This arm carries a front motor of a 7-inch quadcopter. Each aircraft has one on the right and one, mirrored, on the left: 20,000 a year. Pilots carry spares, so one part should serve both sides.

From the aircraft's centre, x right and y toward the tail, the right motor's axis is at (137.6, -75.0). Two plates clamp the root from above and below out to 27.5 mm from the centre, with M3 screws at (10, -10) and (15.25, -15.25). Between the roots sits a block with a notch on this 45-degree diagonal. The notch flanks slope 20 degrees to each side, would meet 1.24 mm from the centre, and end in a floor at 5.9 mm. They must steady the arm sideways.

The motor has an M5 shaft and M3 screws 16 or 19 mm apart across it. It pulls up with 25 N and may rise 3 mm at most. Its wires are taped along the arm. Crashes are normal.

Stiffness sets the thickness. The motor is 136 mm from the outer screw. In carbon-epoxy plate of 55 GPa, 6 mm thick and 10.7 mm wide on average, it rises 25 x 136³ / (3 x 55,000 x 193), or about 2 mm. At 5 mm thick it would be about 3.4, over the limit. The stress beside the outer screw hole is about 68 MPa, and 120 at the hole's very edge, against 600 for the plate. The plate has this stiffness and strength only along its fibres, which lie at 0 and 90 degrees, so the shank is cut lengthwise to them.

The root lies on the clamp's diagonal, and the shank turns off it by 18.5 degrees at a knee 18 mm from the centre. The root is a wedge with 20-degree flanks. Its tip radius of 2.7 mm keeps it off the notch's floor, so both flanks bear. The shank narrows to 8.7 mm at the neck, as the moment falls.

Four radial slots, 3.3 mm wide, take either screw spacing, and a 6.5 mm hole clears the shaft. I rout the outline and chamfer it 0.3 mm on both faces. That protects the wires, and lets the arm be turned over for the left side.

CAD program (build123d, mm):

```python
"""Front arm, as it lies on the right: the origin is the knee, on the underside, and +x runs along the shank to the motor's axis."""

from math import cos, radians, sin, tan
from build123d import *

ARM_T = 6
EDGE_BREAK = 0.3  # chamfer of outlines and lead-in of screw holes
SCREW_HOLE = 3.2
LARGE_PATTERN, SMALL_PATTERN = 30.5, 20
DIAGONAL, KNEE = 45, 18
FRONT_SWEEP, FRONT_LENGTH = 26.5, 139.5  # degrees from the aircraft's x; knee to motor axis
KNEE_W, SHANK_W, NECK_W = 12.2, 9.8, 8.7
SHANK_AT, SHANK_BLEND_R, SHOULDER_R = 60, 1500, 5
WEDGE_ANGLE, WEDGE_TIP_R = 20, 2.7  # each flank of the root, and its tip
WEDGE_APEX = KNEE - KNEE_W / 2 / tan(radians(WEDGE_ANGLE))
MOTOR_PATTERNS = (16, 19)
MOTOR_SLOT_W, SHAFT_RELIEF = 3.3, 6.5
PAD_CORNERS = [(-21, NECK_W / 2, 25), (-6.2, 14, 1.2), (-0.5, 6.5, 5), (9.8, 15, 1.5), (15, 9.8, 1.5)]
CROTCH_X, CROTCH_R = 6.8, 5


def polar(length, angle):
    return length * cos(radians(angle)), length * sin(radians(angle))


def outline(corners):
    """A face inside rounded corners, taken anticlockwise."""
    with BuildSketch() as sketch:
        Polygon(*[(x, y) for x, y, _ in corners], align=None)
        for x, y, radius in corners:
            if radius:
                fillet(sketch.vertices().sort_by_distance((x, y, 0))[0], radius)
    return sketch.sketch


def rim_and_holes(face, *diameters):
    """A face's outer edges, and the mouths of its round holes of those diameters."""
    mouths = [wire.edge() for wire in face.inner_wires() if len(wire.edges()) == 1]
    return face.outer_wire().edges() + [mouth for mouth in mouths if round(2 * mouth.radius, 2) in diameters]


sweep = FRONT_SWEEP
length = FRONT_LENGTH

bend = sweep - DIAGONAL
root = [(*polar(KNEE_W / 2, bend + 90), SHOULDER_R), (*polar(WEDGE_APEX - KNEE, bend), WEDGE_TIP_R), (*polar(KNEE_W / 2, bend - 90), SHOULDER_R)]
left = [(SHANK_AT, SHANK_W / 2, SHANK_BLEND_R)] + [(length + x, y, radius) for x, y, radius in PAD_CORNERS]
right = [(x, -y, radius) for x, y, radius in left]
clamp_holes = [polar(pattern / 2 / cos(radians(DIAGONAL)) - KNEE, bend) for pattern in (SMALL_PATTERN, LARGE_PATTERN)]
with BuildPart() as part:
    with BuildSketch():
        add(outline(root + right + [(length + CROTCH_X, 0, CROTCH_R)] + left[::-1]))
        with Locations(*clamp_holes):
            Circle(SCREW_HOLE / 2, mode=Mode.SUBTRACT)
        with Locations((length, 0)):
            Circle(SHAFT_RELIEF / 2, mode=Mode.SUBTRACT)
            with PolarLocations(sum(MOTOR_PATTERNS) / 4, 4, start_angle=DIAGONAL):
                SlotCenterToCenter((MOTOR_PATTERNS[1] - MOTOR_PATTERNS[0]) / 2, MOTOR_SLOT_W, mode=Mode.SUBTRACT)
    extrude(amount=ARM_T)
    chamfer([edge for face in part.faces().filter_by(Plane.XY) for edge in rim_and_holes(face, SCREW_HOLE)], EDGE_BREAK)

result = part.part
```
